- Closes the slipping brake on the motor shaft of a robot joint, and takes its spring force.
- Datum: end face of the rotor hub, 51 mm across with a 29 mm bore. Three M3 screws on a 35.5 mm circle clamp this part to it.
- A bronze ring, 51.3 to 61.8 mm across, lies flush with the hub's end and presses on this part with 151 N. When the brake slips it may rub, at up to 1.55 N m.
- On the other side a magnetic encoder ring, 29 to 62 mm across, is clamped by the same screws and must run true.
- A 25 mm tube turns separately inside the bore. The near side of a brake pin stands 36.5 mm from the axis, and that of the 6 mm nose that guides it 35 mm. The nose reaches 0.5 mm down beside this part.
- Up to 2 mm of length is free. Speed: 3,000 rpm.
- 150 a year.

Bronze rubs on one face and an encoder ring sits on the other, so the part has to be hard, flat and even in thickness. Hard spring steel strip comes that way, and the laser cuts it without taking the hardness out of the faces. Turning a soft disc, hardening and grinding it would cost more and gain nothing.

The ring is 1.5 thick, within the 2 allowed. Its bore is 29, as in the hub, which leaves 2 round the tube. At 62 across it covers the whole bronze ring, backs the encoder ring to its rim, and stays 5.5 inside the brake pin and 4 inside the pin's nose.

The bronze pushes the part away from the hub, so only the three screws hold it, through the encoder ring. Each takes 50 N, which acts about 8 mm beyond the edge of its 5.5 mm head. Even if a strip no wider than the head bore that alone, it would see some 190 MPa, and hard spring steel strip yields only above 1,000. Three 3.2 holes pass the screws, whose clamping also carries the slip torque to the hub.

The part in build123d (millimetres):

```python
"""Large thrust plate. Clamped on the hub's end, it takes the brake's spring force and rubbing."""

from collections import namedtuple
from dataclasses import dataclass
from build123d import *

LEAD = 0.5  # lead-in chamfer
PITCH = {2: 0.4, 3: 0.5, 4: 0.7, 5: 0.8, 6: 1, 8: 1.25, 10: 1.5}
RATIO, EFFICIENCY = 100, 0.65
SEAM = 1
CODE_RING_T = 2
HEAD_T = 4
MOUNT_T = 3
BOARD_POST = 10
BOARD_T = 1.6
FRICTION_T = 1
THRUST_T = 1.5


@dataclass
class Joint:
    """One size of joint. Its z runs from the output seam to the cap, and its branch points along x."""
    name: str
    d: float  # barrel
    wall: float
    length: float  # seam to the cap's top
    rim: float  # seam to the middle of the slanted rim
    cap_edge: float
    branch_d: float
    branch_z: float  # seam to the branch's axis
    branch_x: float  # axis to the next seam
    spigot_d: float
    spigot_h: float
    band_w: float  # of the seam band, whose seat must leave a wall round the gear
    m: int  # thread of the seam's and the gear's screws
    seam_screw: int  # length
    gear_size: int
    gear_d: float  # gear unit: flange
    gear_t: float
    gear_pcd: float
    gear_n: int
    body_d: float
    body_l: float
    seat: float
    out_d: float
    out_pcd: float
    shaft_d: float
    shaft_bore: float
    bearing_d: float  # input bearings
    in_d: float
    in_pcd: float
    stator_d: float
    stator_bore: float
    stack: float
    winding: float
    stator_rim: float
    rotor_bore: float
    rotor_z: float
    rotor_l: float  # its steel ring, on whose end the brake sits
    overhang: float  # of the magnets, at each end of the stack
    star_t: float
    wave: tuple  # the brake's wave washer, which the hub centres: bore, diameter, thickness, working height
    waves: int  # nested in one another
    pin_r: float  # brake pin from the axis
    code_d: float  # encoder rings
    tube_d: float  # cable tube
    tube_bore: float
    guide_bore: float
    tube_bearing_d: float
    post_r: float
    flat_r: float  # cable ways past plate and board
    cap_post: float
    gear_mean: float  # N m: the gear's largest average torque
    gear_peak: float  # its repeated peak
    peak: float  # the drive's current limit
    motor_torque: float  # without end
    motor_amps: float

    def __post_init__(self):
        # Rated torque is for lifting without end. The stretched arm with its 5 kg asks 123 N m of the shoulder, and 12.3 of wrist 1 with the load 100 beyond the flange.
        self.rated = round(min(self.gear_mean, self.motor_torque * RATIO * EFFICIENCY))
        self.amps = round(self.motor_amps * self.rated / (self.motor_torque * RATIO * EFFICIENCY), 1)
        self.branch_end = self.branch_x - SEAM
        self.band_seat = self.branch_d - 3
        self.screw_z = self.spigot_h / 2 - self.band_w - SEAM
        self.body_end = self.seat + self.body_l
        self.in_end = self.body_end + 6
        self.stack_z = self.rotor_z + self.overhang
        self.stack_top = self.stack_z + self.stack
        self.rotor_top = self.rotor_z + self.rotor_l
        self.deck = self.stack_top + 2
        self.wave_z = self.rotor_top + FRICTION_T
        self.star_z = self.wave_z + self.wave[3] + (self.waves - 1) * self.wave[2]
        self.hub_end = self.star_z + self.star_t + FRICTION_T
        self.motor_code_z = self.hub_end + THRUST_T
        self.mount_z = self.motor_code_z + CODE_RING_T + 0.5 + HEAD_T
        self.mount_top = self.mount_z + MOUNT_T
        self.code_z = self.mount_top + HEAD_T + 0.5
        self.tube_end = self.code_z + CODE_RING_T + 1
        self.board_z = self.mount_top + BOARD_POST
        self.board_top = self.board_z + BOARD_T
        self.board_r = self.d / 2 - self.wall - 1
        self.cap_seat = self.board_top + self.cap_post


LARGE = Joint("Large", d=120, wall=4, length=138, rim=112, cap_edge=11, branch_d=116, branch_z=63.4, branch_x=74.4, spigot_d=100, spigot_h=11, band_w=11, m=4, seam_screw=16,
              gear_size=25, gear_d=115, gear_t=9, gear_pcd=102, gear_n=12, body_d=90, body_l=27.5, seat=20, out_d=76, out_pcd=57, shaft_d=35, shaft_bore=29, bearing_d=47, in_d=42, in_pcd=35.5,
              stator_d=85, stator_bore=63, stack=18, winding=5.5, stator_rim=2.2, rotor_bore=51, rotor_z=52.5, rotor_l=21, overhang=1.5, star_t=1.5, wave=(52.3, 61.6, 0.7, 3.8), waves=2,
              pin_r=38, code_d=62, tube_d=25, tube_bore=21, guide_bore=11, tube_bearing_d=32, post_r=51, flat_r=44, cap_post=25, gear_mean=140, gear_peak=204, peak=157, motor_torque=1.94, motor_amps=12.7)
DOWN = (Align.CENTER, Align.CENTER, Align.MAX)
Holes = namedtuple("Holes", "places d depth kind head head_depth fine", defaults=("drill", 0, 0, 0))  # fine: the pitch of a fine thread


def drill(*sets):
    """Cuts sets of holes in the part that is being built."""
    for h in sets:
        with Locations(*h.places):
            Cylinder(h.d / 2, h.depth, align=DOWN, mode=Mode.SUBTRACT)
            if h.kind == "tap":
                pitch = h.fine or PITCH[h.d]
                Cylinder((h.d - pitch) / 2, h.depth + 3 * pitch, align=DOWN, mode=Mode.SUBTRACT)
            if h.kind == "sunk":
                with Locations((0, 0, LEAD)):
                    Cone(h.d / 4, h.head / 2 + LEAD, h.head / 2 + LEAD - h.d / 4, align=DOWN, mode=Mode.SUBTRACT)
            if h.head_depth:
                Cylinder(h.head / 2, h.head_depth, align=DOWN, mode=Mode.SUBTRACT)


def bolt_circle(pcd, count, z, start=0, face=Location()):
    return [Rot(0, 0, start + 360 * k / count) * Pos(pcd / 2, 0, z) * face for k in range(count)]


def half_section(profile):
    with BuildSketch(Plane.XZ) as sketch:
        Polygon(*profile, align=None)
    return sketch.sketch


def turned(profile, *holes):
    """A piece turned about z from (radius, z) corners, and then drilled."""
    with BuildPart() as piece:
        revolve(half_section(profile), Axis.Z)
        drill(*holes)
    return piece.part


def ring_profile(bore, d, z0, z1, edge=0.0):
    r, big = bore / 2, d / 2
    if not edge:
        return [(r, z0), (big, z0), (big, z1), (r, z1)]
    return [(r + edge, z0), (big - edge, z0), (big, z0 + edge), (big, z1 - edge), (big - edge, z1), (r + edge, z1), (r, z1 - edge), (r, z0 + edge)]


def rotor_screws(j, z):
    return bolt_circle(j.in_pcd, 3, z)


j = LARGE

result = turned(ring_profile(j.shaft_bore, j.code_d, 0, THRUST_T), Holes(rotor_screws(j, THRUST_T), 3.2, THRUST_T))
```
